- Driving half of the safety clutch between a small gearbox and an acetal cam. It must slip at about 0.3 N m, before the gears suffer.
- Datum: the cam's flange face, 21 mm across. Positive runs away from the cam.
- On that face stand eight radial ridges, 7 to 10 mm from the axis, 1.15 mm high and 1 mm wide on top, with 40° flanks.
- A spring presses the cam on with 22 N and lets it back off when the clutch slips.
- Shaft 3.95 mm. A cross pin, 1.5 x 12 mm, drives the plate; its centre is at 3.3 mm.
- The gearbox lid begins at 5.4 mm.
- Runs dry, at 14.5 rpm.
- Needed: 10,000 a year.

Slip torque comes from the flanks, so the ridges must bear on those and nowhere else. The plate's grooves have the same 40° flanks, but the faces stay 0.15 mm apart and the ridge tops miss the groove floors by as much. With 22 N at 8.5 mm mean radius and friction of 0.2 to 0.35, it slips at 22 × 8.5 × tan(51° to 59°) = 0.23 to 0.31 N m.

I mould it in PA6, because nylon on acetal wears better than acetal on itself. At least 1.1 mm of material is left behind the grooves.

The back carries a raised bar with a slot for the cross pin. The pin stands out 4 mm on each side of the shaft. At 0.31 N m each end presses with about 40 N, or 7 MPa on the slot's wall. The bar ends 0.6 mm short of the lid.

CAD program (CadQuery, mm):

```python
"""Clutch plate. The datum, the cam's flange face, lies at Z = 12.6, and +Z runs away from the cam."""

import math
import cadquery as cq


def slope(angle):
    return math.tan(math.radians(angle))


FINE_DRAFT = 0.6  # ribs, bosses and bores
PLAY, LEAD = 0.2, 0.3  # moulded running fits and lead-ins
SHAFT_D = 4
CROSS_PIN_D = 1.5
CROSS_PIN_LENGTH = 12
CROSS_PIN_LEVELS = (15.9, 36.6)
CLUTCH_R, CLUTCH_FACE, CLUTCH_GAP, CLUTCH_PLATE = 10.5, 12.6, 0.15, (15, 17.4)
RIDGES, RIDGE_R, RIDGE_HEIGHT, RIDGE_TOP, RIDGE_FLANK = 8, (7, 10), 1.15, 1, 40


def pin_slot(spread):
    """The length and width of the slot in which a cross pin lies, grown by spread."""
    return CROSS_PIN_LENGTH + 2 * (PLAY + spread), CROSS_PIN_D + 2 * (0.05 + spread)


def ridges(inner, outer, height):
    """The clutch's radial ridges, which stand on the cam's flange."""
    foot = RIDGE_TOP / 2 + RIDGE_HEIGHT / slope(RIDGE_FLANK)
    top = foot - height / slope(RIDGE_FLANK)
    ridge = (
        cq.Workplane("YZ", origin=(inner, 0, CLUTCH_FACE))
        .polyline([(-foot, 0), (foot, 0), (top, height), (-top, height)])
        .close()
        .extrude(outer - inner)
    )
    return [ridge.rotate((0, 0, 0), (0, 0, 1), i * 360 / RIDGES) for i in range(RIDGES)]


def make_clutch_plate():
    face, (back, end) = CLUTCH_FACE + CLUTCH_GAP, CLUTCH_PLATE

    # The disc is widest at its back
    plate = (
        cq.Workplane("XY", origin=(0, 0, face))
        .circle(CLUTCH_R - (back - face) * slope(FINE_DRAFT))
        .extrude(back - face, taper=-FINE_DRAFT)
    )
    for ridge in ridges(RIDGE_R[0] - PLAY, CLUTCH_R + 1, RIDGE_HEIGHT + CLUTCH_GAP):
        plate = plate.cut(ridge)

    # Boss around the shaft and the cross pin
    boss = cq.Sketch().rect(*pin_slot(2)).vertices().fillet(1).reset().circle(SHAFT_D).clean()
    plate = (
        plate.faces(">Z")
        .workplane(origin=(0, 0, back))
        .placeSketch(boss)
        .extrude(end - back, taper=FINE_DRAFT)
    )

    # Cross pin slot, then the shaft's bore with its lead-in
    return (
        plate.faces(">Z")
        .workplane(origin=(0, 0, end))
        .rect(*pin_slot(0))
        .cutBlind(CROSS_PIN_LEVELS[0] - CROSS_PIN_D / 2 - end)
        .faces(">Z")
        .workplane(origin=(0, 0, end))
        .cskHole(SHAFT_D + 0.05, SHAFT_D + 0.05 + 2 * LEAD, 90)
    )


result = make_clutch_plate()
```
